Three pairs of blades in a 250 A switch swing on one insulating crossbar, split lengthwise so that they can be laid in. Design a half. Millimetres; x runs along the axis from mid-case.

- Bearings: 14 bore, x −75.8 to −70.2; 32 bore in four walls from −31 to 75.8. The case's end faces are measured at the axis, and lean outwards by 1° on both sides of it.
- Blade pairs at x −12.5, 22.5 and 57.5: each blade 14 wide, 4 thick, 5.2 from its partner, lying across the axis with its width halved by the split. Each may spread by 1. A 10 mm spacer lies between them and a 10 mm spring, 8.5 long, behind each.
- Crank, 8 thick, centred at −50.5: bore 24.2, flats 19.2 apart, facing 48° from the split.
- Microswitch roller, left of −76.5: 7.5 from the axis at OFF, 10 at ON, 60° away.
- Keys 22 × 10 × 1.5 bridge the split at x 5 and 40.
- Snap torque at the crank: estimated 50 N m.
- 2,000 a year, two per crossbar.

Two identical halves, glued round the blades, make the bar, so one compression mould serves. BMC insulates the poles from each other and from the crank.

The drum is 31.7 mm across in its 32 mm bearings. Each blade slot leaves 0.4 mm on the inner side, where a rib guides the pair, and 1 mm outside for spreading. It is 7.1 mm deep, half a blade's width plus play. A half-round bed holds spacer and springs, and narrow slots take the keys.

The crank sits on a 24 mm neck with flats 19 mm apart. At 48° each half carries one whole flat, which draws from the mould without an undercut. Beyond the crank the neck is fully round, which gives the crank a shoulder. There the stress is 16 × 50,000 / (π × 24³) = 18 MPa, to be tested with the snap. A cone leads the neck into the drum without a step.

The left end is a 20 mm cam with flats 14.4 mm apart: the roller faces a flat at OFF and rides on the round at ON.

The part in CadQuery (millimetres):

```python
"""Crossbar half 250."""

import math
import cadquery as cq

SIDES = (-1, 1)
FINE_DRAFT = 0.75
PLAY = 0.2
RELIEF = 0.7
SHAFT_X = -16
POLE_X = -12.5
PITCH = 35
HALF_W = 76.5
BLADE_T = 4
SPRING_OUTSIDE, SPRING_FITTED = 10, 8.5
WALL = 2.5
BAY_HALF = 19.6
BLADE_W = 14
BLADE_GAP = 5.2
BLADE_FLOAT = 1
BLADE_GUIDE = 0.4
DRUM_D, NECK_D, NECK_FLATS, FLATS_AT, RUN = 32, 24, 19, 48, 0.3  # RUN comes off the crossbar in its bearings
END_JOURNAL_D, END_BEARING, POLE_KEY, NECK_CONE = 14, (6.3, 48), (22, 10), 10.5
AUX_CAM_D, AUX_CAM_FLATS = 20, 14.4
CHEEK_T = 1.5
CRANK_T = 8
MECHANISM_FROM_SHAFT = -34.5
CARRIER_T = 2.5
AUX_T = 6.4

LEAN = math.tan(math.radians(FINE_DRAFT))
POLE_XS = [POLE_X + k * PITCH for k in range(3)]
MECHANISM_X = SHAFT_X + MECHANISM_FROM_SHAFT


def drafted_block(w, h, x, height):
    """A block standing on the XY plane, narrowing upwards."""
    return cq.Workplane("XY", origin=(x, 0, 0)).rect(w, h).extrude(height, taper=FINE_DRAFT)


def half_round(d, x0, x1, flats=None):
    """Half a length of the crossbar, with drafted ends."""
    length = x1 - x0 + 2
    plane = cq.Workplane("YZ", origin=(x0 - 1, 0, 0))
    bar = plane.circle(d / 2).extrude(length)
    if flats:
        bar = bar.intersect(
            cq.Workplane("YZ", origin=(x0 - 1, 0, 0))
            .transformed(rotate=(0, 0, FLATS_AT))
            .rect(flats, 2 * d)
            .extrude(length)
        )
    return bar.intersect(drafted_block(x1 - x0, 2 * d, (x0 + x1) / 2, d))


def half_cone(drum):
    """Leads the neck into the drum without a step."""
    start = drum - NECK_CONE
    return (
        cq.Workplane("XY")
        .polyline([
            (start, 0),
            (start, NECK_D / 2),
            (drum, (DRUM_D - RUN) / 2),
            (drum + 1, (DRUM_D - RUN) / 2),
            (drum + 1, 0),
        ])
        .close()
        .revolve(180, (0, 0, 0), (1, 0, 0))
    )


def crossbar_pockets():
    """For each pole two slots for the blades and a bed for spacer and springs; between the poles, slots for the keys."""
    pockets = []
    seat = BLADE_GAP / 2 + BLADE_T + SPRING_FITTED + LEAN * SPRING_OUTSIDE / 2
    key_w, key_h = POLE_KEY
    inner = BLADE_GAP / 2 - BLADE_GUIDE
    outer = BLADE_GAP / 2 + BLADE_T + BLADE_FLOAT
    depth = (BLADE_W + PLAY) / 2
    mouth = outer - inner + 2 * depth * LEAN
    for x in POLE_XS:
        pockets.append(half_round(SPRING_OUTSIDE + RUN, x - seat, x + seat))
        for s in SIDES:
            pockets.append(drafted_block(mouth, DRUM_D + 2 * WALL, x + s * (inner + outer) / 2, depth))
    for x in POLE_XS[1:]:
        pockets.append(drafted_block(CHEEK_T + PLAY, key_w + PLAY, x - PITCH / 2, key_h / 2))
    return pockets


def crossbar_half():
    """Two alike are glued round the blades. From the left: the microswitch's cam, a journal that locates it, the neck for the crank, the drum."""
    cam = PLAY - HALF_W
    thrust = END_BEARING[0] + PLAY + RUN - HALF_W
    drum = MECHANISM_X + BAY_HALF - 1
    part = (
        half_round(AUX_CAM_D, cam - AUX_T - CARRIER_T, cam, AUX_CAM_FLATS)
        .union(half_round(END_JOURNAL_D - RUN, cam - 1, thrust + 1))
        .union(half_round(NECK_D, thrust, drum, NECK_FLATS))
        .union(half_round(NECK_D, MECHANISM_X + CRANK_T / 2, drum + 1))
        .union(half_cone(drum))
        .union(half_round(DRUM_D - RUN, drum, HALF_W - RELIEF))
    )
    for pocket in crossbar_pockets():
        part = part.cut(pocket)
    return part


result = crossbar_half()
```
